- Covers a battery and electronics tray on a pupil's robot. Pupils may reach the switch and plugs but not the cells.
- Datum: the tray's rim plane, z outward; x right, y up. The tray is 76 x 56.4 mm, centred on (0, -3.1), with 1.2 mm walls.
- In the tray's upper left corner a cell holder, 48 x 52 mm, stands 0.2 mm from both walls, its top 0.9 mm below the rim. The circuit board lies to its right.
- M2.5 threads in 7 mm bosses at (7.5, -33.9) and (-7.5, 27.7).
- Slide switch at (18.9, 20.5): needs an opening of 10.5 x 4 mm, and its body's top lies 4.7 mm below the rim. The tray's upper wall may be cut away there.
- Trimmer at (31.9, 13.3), turned with a small screwdriver. Lamps at (32.6, 3.1) and (32.6, 0.7).
- Two servo plugs, each 2.6 x 7.9 mm, at x = 29 and 33, y = -8.5.
- A 300 mm audio lead, 2.4 mm across, with a plug body 6.5 x 16 mm, must be stowed when not in use. It leaves the tray through a notch in the lower wall at x = 14.2, 2 mm wide and open at the rim, which the lid closes.
- Yearly need: 100.

The lid is mostly a flat plate, but the switch sits nearly 5 mm down, where a finger cannot work it through a plain hole. I sink a scoop 14.4 mm wide, open at the top edge, with a 0.9 mm floor that lies on the level of the switch's body. PA12 powder printing makes plate, scoop and clips in one piece.

The plate is 1.4 mm thick. Two round ears take the M2.5 screws, so the cells stay behind a tool. Lips 1.2 mm high locate it inside the tray at two corners and along the lower wall, leaving the screws only to hold it down.

Openings are as small as their use allows: 2.5 mm for the trimmer, a 2 mm slot for both lamps, and 7.4 x 8.7 mm for the pair of plugs.

On the outside, two pairs of prongs hold the lead and a taller pair holds its plug. Each pair is 0.4 mm narrower than what it grips.

CAD program (build123d, mm):

```python
"""Box lid. Leaves open only the switch, the trimmer, the lamps and the servo headers."""

from build123d import *

BOX_W, BOX_L, BOX_Y, BOX_H, BOX_WALL, BOX_R = 76, 56.4, -3.1, 14.6, 1.2, 2.5
BOX_PLAY = 0.2
LID_T, LID_LIP, LID_SCREWS, LID_BOSS_D = 1.4, 1.2, [(7.5, -33.9), (-7.5, 27.7)], 7
LID_HOLE = 2.9
HOLDER_W = 48
BOARD_W = 24
BOARD_AT = (24.4, 2.5)
SWITCH_AT, TRIMMER_AT, LAMPS, HEADERS = (-5.5, 18), (7.5, 10.8), [(8.2, 0.6), (8.2, -1.8)], [(4.6, -8.5), (8.6, -8.5)]
SWITCH_WINDOW, TRIMMER_WINDOW, LAMP_WINDOW = (10.5, 4), 2.5, 2
SCOOP_X, SCOOP_W, SCOOP_L, SCOOP_R, SCOOP_DEPTH, SCOOP_WALL = 19.9, 14.4, 13, 3, 3.8, 0.9  # its floor lies level with the switch's body
PLUG_D = 6.5
PLUG_AT = (-14, -3)
AUDIO_LEAD_D = 2.4
SQUEEZE = 0.4
COIL_XS = (-34, 6)
FORK_T = 1.2
SOCKET = (7.9, 14, 2.6)
SOCKET_PITCH = 2.54


def level(z):
    return Plane.XY.offset(z)


def box_outline(inset=0):
    with BuildSketch() as outline, Locations((0, BOX_Y)):
        RectangleRounded(BOX_W - 2 * inset, BOX_L - 2 * inset, BOX_R - inset)
    return outline.sketch


def ears(places, d):
    """Round-ended ears that reach from the box's upper and lower wall to each place."""
    with BuildSketch() as outline:
        for x, y in places:
            SlotCenterPoint((x, BOX_Y + (y - BOX_Y) * 0.8), (x, y), d)
        add(box_outline(BOX_WALL / 2), mode=Mode.SUBTRACT)
    return outline.sketch


def scoop(grow=0):
    """A fingertip's way to the switch, open through the upper wall."""
    with BuildSketch() as outline, Locations((SCOOP_X, BOX_Y + BOX_L / 2)):
        RectangleRounded(SCOOP_W + 2 * grow, 2 * (SCOOP_L + grow), SCOOP_R + grow)
    return outline.sketch


with BuildPart() as lid:
    with BuildSketch():
        add(box_outline())
        add(ears(LID_SCREWS, LID_BOSS_D))
        with Locations(*LID_SCREWS):
            Circle(LID_HOLE / 2, mode=Mode.SUBTRACT)
        with Locations(BOARD_AT):
            with Locations(((HEADERS[0][0] + HEADERS[1][0]) / 2, HEADERS[0][1] - SOCKET_PITCH)):
                RectangleRounded(HEADERS[1][0] - HEADERS[0][0] + SOCKET[2] + 0.8, SOCKET[0] + 0.8, 0.4, mode=Mode.SUBTRACT)
            with Locations(TRIMMER_AT):
                Circle(TRIMMER_WINDOW / 2, mode=Mode.SUBTRACT)
            SlotArc(Edge.make_line(*LAMPS), LAMP_WINDOW, mode=Mode.SUBTRACT)
    extrude(amount=LID_T)
    # Lips that locate it: in both corners over the board, and along the lower wall
    with BuildSketch():
        add(box_outline(BOX_WALL + BOX_PLAY))
        with Locations((0, BOX_Y)):
            Rectangle(BOX_W - 2 * (BOX_WALL + BOX_PLAY + LID_LIP), BOX_L - 2 * (BOX_WALL + BOX_PLAY + LID_LIP), mode=Mode.SUBTRACT)
        with BuildSketch(mode=Mode.INTERSECT):
            with Locations((BOX_W / 2, BOX_Y)), GridLocations(0, BOX_L, 1, 2):
                Rectangle(BOARD_W, BOARD_W)
            with Locations((-BOX_W / 2, BOX_Y - BOX_L / 2)):
                Rectangle(HOLDER_W, 2 * (BOX_WALL + BOX_PLAY + LID_LIP))
    extrude(amount=-LID_LIP)
    # Scoop down to the switch
    with BuildSketch():
        add(scoop(SCOOP_WALL))
        add(box_outline(), mode=Mode.INTERSECT)
    extrude(amount=-SCOOP_DEPTH - SCOOP_WALL)
    extrude(level(LID_T) * scoop(), -LID_T - SCOOP_DEPTH, mode=Mode.SUBTRACT)
    with Locations(BOARD_AT), Locations(SWITCH_AT):
        Box(*SWITCH_WINDOW, BOX_H, mode=Mode.SUBTRACT)
    # Forks in which the audio lead and its plug are parked
    for places, d in (([(x, PLUG_AT[1]) for x in COIL_XS], AUDIO_LEAD_D), ([PLUG_AT], PLUG_D)):
        with BuildSketch(level(LID_T)), Locations(*places), GridLocations(d + FORK_T - SQUEEZE, 0, 2, 1):
            Rectangle(FORK_T, 8)
        extrude(amount=d * 0.8)

result = lid.part
```
